The side hatch of a small outdoor vehicle is a 3 mm ABS panel, stiffened by an aluminium bar behind it. Near the hinge, the bar is fixed to the panel. This part joins them near the lock, 560 mm further back.

Positions are in mm: x rearward from mid-wheelbase, y from the centreline, z from the ground.

- Bar: 25 mm square, along x, centred at y 452, z 666, ending at x 330.
- The panel's curved inner face lies roughly 12 mm outboard of the bar. Its surface data are supplied.
- The joint belongs between x 240 and 380.
- It passes 150 N between panel and bar, inward or outward.
- In the sun, panel and bar warm by about 45 K and must not bow each other.
- No fastener may show outside.
- 40 a year.

ABS grows about 67 millionths per kelvin more than aluminium: 560 × 45 × 0.000067 = 1.7 mm. So the bar must slide here, while the part is bonded to the panel.

It is a block 120 mm long and 40 mm high, with a square socket for the bar. The socket has 0.3 mm of play on each face and 4 mm beyond the bar's end, more than twice the growth. Its rear end is closed.

The socket surrounds the bar, so it works in both directions. When the panel is pushed outward, the 4.7 mm wall inboard of the bar takes the load. With 150 N over its 84 mm length, it bends at under 2 MPa.

The outboard face copies the panel's curve, less 0.15 mm for adhesive. Printing in PA12 gives that face and the blind socket without a tool, and nylon slides well on the bar.

CAD program (CadQuery, mm):

```python
"""Right hatch pad."""

import math
import cadquery as cq

SIDE_LINE = ((60, 466), (230, 480), (420, 499), (560, 497), (720, 478), (870, 453), (980, 428), (1150, 372))  # z, half width
PLAN_LINE = ((-1050, 70), (-700, 32), (-400, 9), (0, 0), (300, 8), (600, 43), (1000, 125))  # x, taper of the side
ROOF_LINE = ((-760, 955), (-640, 1020), (-540, 1058), (-340, 1100), (0, 1121), (275, 1115), (400, 1100), (500, 1066), (590, 1010), (700, 915), (800, 810))  # x, z
FRONT_LINE = ((60, -925), (150, -950), (250, -962), (340, -943), (450, -880), (540, -818), (620, -772), (740, -712), (810, -670), (890, -636), (960, -624), (1030, -628), (1160, -640))  # z, x
BACK_LINE = ((60, 835), (230, 872), (330, 877), (435, 856), (530, 814), (640, 752), (750, 682), (950, 545))  # z, x
FRONT_CROWN = ((60, 30), (300, 32), (450, 55), (600, 100), (740, 112), (950, 84), (1160, 100))  # z, how far the front falls back at CROWN_AT
CROWN_AT, ROOF_CROWN, BACK_CROWN = 400, 24, 24
SOFFIT_X, SOFFIT_Z, SOFFIT_SLOPE = 664, 775, 47  # underside of the roof's rear overhang
LEDGE_Z, LEDGE_RISE, LEDGE_OUT, LEDGE_HALF = 205, 44, 17, 350
SHOULDER_BLEND, BRIM_BLEND, CORNER_BLEND, OVERHANG_BLEND, WING_BLEND = 125, 34, 170, 70, 85
BRIM_CHAMFER, BRIM_RUN_OUT = 30, (-560, -260)  # the facet over the visor, and the x between which it fades
FRONT_ARCH, REAR_ARCH = (-688, 222, 266), (682, 228, 256)  # x, z, radius
FRONT_WING, REAR_WING = (-668, 246), (600, 274)  # x, z of the axis that each wing is turned about
FRONT_WING_LINE = ((120, 195), (260, 256), (340, 295), (410, 330), (470, 339), (560, 314))  # y, radius
REAR_WING_LINE = ((150, 155), (250, 240), (320, 298), (390, 345), (450, 361), (560, 340))
WING_Y, ARCH_LIP, WING_FLARE = 550, 16, 0.8
FRONT_TUCK, REAR_TUCK = (32, 0.45), (38, 0)  # how far each arch draws in at its ends, and the lean of its widest line
WALL, BOND = 3, 0.15  # panel wall, and the adhesive line between lapped panels
HATCH_LINE = ((585, 770), (543, 824), (490, 880), (420, 920), (335, 934), (200, 931), (25, 915), (-140, 886), (-275, 850), (-352, 824), (-380, 778), (-368, 705), (-340, 620), (-308, 570),
              (-255, 554), (-100, 548), (75, 544), (222, 549), (324, 578), (407, 629), (498, 698))
HATCH_RIM = 22
HATCH_DISH = 8
SEAL_T = 2.8
POD_FOOT = 1108
HATCH_BAR_X = (-270, 330)
HATCH_BAR_Y = 452
HATCH_BAR_Z = 666
HATCH_PAD_X = (250, 370)
HOOP_TUBE = (25, 1.5, 3)


def fair(rows):
    """A natural cubic spline through rows (a, b), straight beyond its ends; gives the value and the slope."""
    a, b = zip(*rows)
    h = [q - p for p, q in zip(a, a[1:])]
    rise = [(q - p) / step for p, q, step in zip(b, b[1:], h)]
    bow = [0.0] * len(a)
    for _ in range(40):
        for i in range(1, len(a) - 1):
            bow[i] = (3 * (rise[i] - rise[i - 1]) - h[i - 1] * bow[i - 1] - h[i] * bow[i + 1]) / (2 * (h[i - 1] + h[i]))

    def line(at):
        i = min(max(sum(p <= at for p in a) - 1, 0), len(h) - 1)
        t = min(max(at - a[i], 0), h[i])
        start, twist = rise[i] - h[i] * (2 * bow[i] + bow[i + 1]) / 3, (bow[i + 1] - bow[i]) / (3 * h[i])
        slope = start + t * (2 * bow[i] + 3 * t * twist)
        return b[i] + t * (start + t * (bow[i] + t * twist)) + slope * (at - a[i] - t), slope

    return line


side_line, plan_line, roof_line, front_line, back_line, front_crown = map(fair, (SIDE_LINE, PLAN_LINE, ROOF_LINE, FRONT_LINE, BACK_LINE, FRONT_CROWN))
front_wing_line, rear_wing_line = map(fair, (FRONT_WING_LINE, REAR_WING_LINE))


def past(value, line):
    """Distance beyond a faired line, square to it."""
    return (value - line[0]) / math.hypot(1, line[1])


def rounded(a, b, width):
    """The corner between two faces, rounded over that width."""
    return max(a, b) + max(width - abs(a - b), 0) ** 3 / (6 * width * width)


def blended(a, b, width):
    """Two bodies joined by a hollow blend of that width."""
    return -rounded(-a, -b, width)


def ease(value, start, end):
    t = min(max((value - start) / (end - start), 0), 1)
    return t * t * (3 - 2 * t)


def wing(x, y, z, arch, centre, line, tuck):
    """A wing: a barrel about y, faced off by the arch's flat lip and the flare round it."""
    out, y_face = math.hypot(x - arch[0], z - arch[1]) - arch[2], y - WING_Y + tuck[0] * ((x - arch[0] - tuck[1] * (z - arch[1])) / arch[2]) ** 2
    face = rounded(y_face, (y_face + WING_FLARE * (out - ARCH_LIP)) / math.hypot(1, WING_FLARE), 20)
    return rounded(face, past(math.hypot(x - centre[0], z - centre[1]), line(y)), 34)


def body_skin(x, y, z):
    """How far a point lies outside the body: side, roof, front and back faces rounded into a cabin, with four wings blended on."""
    y = abs(y)
    crown = (y / CROWN_AT) ** 2
    ledge = LEDGE_OUT * ease(z + 60 * ease(abs(x), LEDGE_HALF - 70, LEDGE_HALF + 90), LEDGE_Z + LEDGE_RISE / 2, LEDGE_Z - LEDGE_RISE / 2)
    side = past(y + plan_line(x)[0] - ledge, side_line(z))
    roof = past(z, roof_line(x)) + ROOF_CROWN * crown
    roof += (z - POD_FOOT - roof) * ease((abs((x + 30) / 330) ** 3 + (y / 280) ** 3) ** (1 / 3), 1.45, 1)  # the pod's flat seat
    if x < 0:
        front = -past(x - front_crown(z)[0] * crown, front_line(z))
        wall = rounded(side, front, CORNER_BLEND)
        cabin = rounded(wall, roof, BRIM_BLEND + (SHOULDER_BLEND - BRIM_BLEND) * ease(x, -640, -150))
        cabin = rounded(cabin, (wall + roof + BRIM_CHAMFER * (1 - ease(x, *BRIM_RUN_OUT))) / math.sqrt(2), 12)
    else:
        slope = math.radians(SOFFIT_SLOPE)
        soffit = (x + BACK_CROWN * crown - SOFFIT_X) * math.sin(slope) - (z - SOFFIT_Z) * math.cos(slope)
        back = blended(past(x + BACK_CROWN * crown, back_line(z)), soffit, 26)
        cabin = rounded(rounded(side, roof, SHOULDER_BLEND), back, OVERHANG_BLEND)
    sizes = (FRONT_ARCH, FRONT_WING, front_wing_line, FRONT_TUCK) if x < 0 else (REAR_ARCH, REAR_WING, rear_wing_line, REAR_TUCK)
    return blended(cabin, wing(x, y, z, *sizes), WING_BLEND * (1 - 0.75 * ease(z, 520, 230) * ease(abs(x), 500, 700)))


def hit(skin, start, way, reach=None):
    """Where a line from inside leaves the skin: the distance, the point and the outward normal."""
    at = lambda t: skin(start[0] + t * way[0], start[1] + t * way[1], start[2] + t * way[2])
    t = reach or next(t for t in range(0, 2000, 10) if at(t) > 0)
    while abs(off := at(t)) > 1e-3:
        t -= min(max(off / max((at(t + 0.1) - off) * 10, 0.2), -20), 20)
    x, y, z = (s + t * w for s, w in zip(start, way))
    return t, cq.Vector(x, y, z), cq.Vector(skin(x + 0.01, y, z) - off, skin(x, y + 0.01, z) - off, skin(x, y, z + 0.01) - off).normalized()


def steps(start, end, count):
    return [start + (end - start) * k / (count - 1) for k in range(count)]


def patch(skin, plane, width, height, pitch=12):
    """Parallel sections of the skin, seen square to a plane inside it."""
    rows, way = [], plane.zDir.toTuple()
    for v in steps(-height / 2, height / 2, round(height / pitch) + 1):
        rows.append([])
        reach, foot = None, plane.origin + plane.yDir * v
        for u in steps(-width / 2, width / 2, round(width / pitch) + 1):
            reach, *spot = hit(skin, (foot + plane.xDir * u).toTuple(), way, reach)
            rows[-1].append(spot)
    return rows


def section_lines(rows, depth):
    """The sections as splines at a depth under the skin; the first and the last stay in their planes."""
    lines = []
    for row in rows:
        points = [p - n * depth(p) for p, n in row]
        if row is rows[0] or row is rows[-1]:
            first, middle, last = row[0][0], row[len(row) // 2][0], row[-1][0]
            square = (middle - first).cross(last - first).normalized()
            points = [p - square * (p - first).dot(square) for p in points]
        lines.append(cq.Edge.makeSpline(points, parameters=list(range(len(points)))))
    return lines


def hatch_outline(corner=8):
    tip, before, after = (cq.Vector(*HATCH_LINE[k]) for k in (0, -1, 1))
    start, end = (tip + (p - tip).normalized() * corner for p in (after, before))
    points = [start, *(cq.Vector(*p) for p in HATCH_LINE[1:]), end]
    line = cq.Edge.makeSpline(points, tangents=[after - tip, tip - before])
    return cq.Wire.assembleEdges([line, cq.Edge.makeTangentArc(end, tip - before, start)])


hatch_edge = [(p.x, p.y) for p in hatch_outline().positions(steps(0, 1, 400))]


def hatch_outside(p):
    """Depth of the hatch's face under the skin: a rim that lies on the seal, round a dish that runs out toward the rear."""
    near = min(hatch_edge, key=lambda q: math.dist(q, (p.x, p.z)))
    within = (p.x - near[0]) * (100 - near[0]) + (p.z - near[1]) * (740 - near[1]) > 0
    return BOND - SEAL_T + HATCH_DISH * within * ease(math.dist(near, (p.x, p.z)), HATCH_RIM - 2, HATCH_RIM + 24) * ease(p.x, 340, -100)


def hatch_inside(p):
    return hatch_outside(p) + WALL


def beyond(plane, width, height, depth, skin=body_skin):
    """All that lies outside the skin there: this shapes the face by which a fitting is bonded."""
    out = plane.zDir * 120
    sections = []
    for line in section_lines(patch(skin, plane, width, height, 8), depth):
        start, end = line.startPoint(), line.endPoint()
        sections.append(
            cq.Wire.assembleEdges(
                [
                    line,
                    cq.Edge.makeLine(end, end + out),
                    cq.Edge.makeLine(end + out, start + out),
                    cq.Edge.makeLine(start + out, start),
                ]
            )
        )
    return cq.Solid.makeLoft(sections)


def bar_saddle(ends, cover, play, end_play):
    """A block on the inside of the hatch, with a seat for the bar; it reaches that far past the bar's middle."""
    middle = sum(ends) / 2
    seat = cq.Workplane(origin=(sum(HATCH_BAR_X) / 2, -HATCH_BAR_Y, HATCH_BAR_Z)).box(
        HATCH_BAR_X[1] - HATCH_BAR_X[0] + 2 * end_play, HOOP_TUBE[0] + 2 * play, HOOP_TUBE[0] + 2 * play
    )
    inside = cq.Plane((middle, -350, HATCH_BAR_Z), (1, 0, 0), (0, -1, 0))
    return (
        cq.Workplane("XZ", origin=(middle, cover - HATCH_BAR_Y, HATCH_BAR_Z))
        .rect(ends[1] - ends[0], 40)
        .extrude(60)
        .edges("|Y")
        .fillet(6)
        .cut(seat)
        .cut(cq.Workplane(obj=beyond(inside, 150, 100, lambda p: hatch_inside(p) + BOND)))
    )


def make_left_hatch_pad():
    """It is bonded to the hatch near the lock. The bar slides in it, as the hatch grows 1.7 more than the bar in the sun."""
    return bar_saddle(HATCH_PAD_X, HOOP_TUBE[0] / 2 + 5, 0.3, 4)


result = make_left_hatch_pad().mirror("XZ")
```
